- 400 pieces a year, for the parking brakes of a 286 kg machine on building sites.
- The piece sits under a flat steel shoe and grips the tread of a polyurethane wheel, 220 mm in diameter and 46 mm wide.
- Shoe face: 70 mm long. Two fixed guides stand 51.8 mm apart on either side of its middle, and the piece must not touch them.
- In the middle of the shoe's face is a recess, 16 mm in diameter. The head of the screw that the shoe floats on lies in it, 1.2 mm inside the face, and must stay free.
- Released, the shoe's face is 12 mm above the tread. It moves down 6 mm and presses with 750 N.
- The wheel must run free with at least 3 mm of gap, for grit.
- Each brake must hold 206 N at the tread, in wet plaster dust.

Holding 206 N with 750 N of pressure needs a friction of 0.27, which rubber on polyurethane should give even when dirty; a wet test must confirm it. Natural rubber sheet also yields, so a flat piece can settle on a round wheel.

Thickness follows from the stroke. At 8 mm the gap is 12 − 8 = 4 mm when released, and the 6 mm stroke then squeezes the rubber by 2 mm, a quarter of its thickness. The squeeze spreads the contact to about 2 × √(2 × 110 × 2) = 42 mm along the tread.

The piece is 46 mm wide, like the wheel, which leaves 2.9 mm to each guide. It is 70 mm long, like the shoe. The corners are rounded to 3 mm. It is a plain blank cut from sheet and glued on, so a worn one is scraped off and replaced. The glue is kept out of the shoe's recess, or it would lock the screw there.

The model, in CadQuery:

```python
"""Brake lining."""

import cadquery as cq

WHEEL_W = 46
SHOE_L = 70
LINING = 8

result = (
    cq.Workplane("XY")
    .box(WHEEL_W, SHOE_L, LINING, centered=(True, True, False))
    .translate((0, 0, -LINING))
    .edges("|Z")
    .fillet(3)
)
```
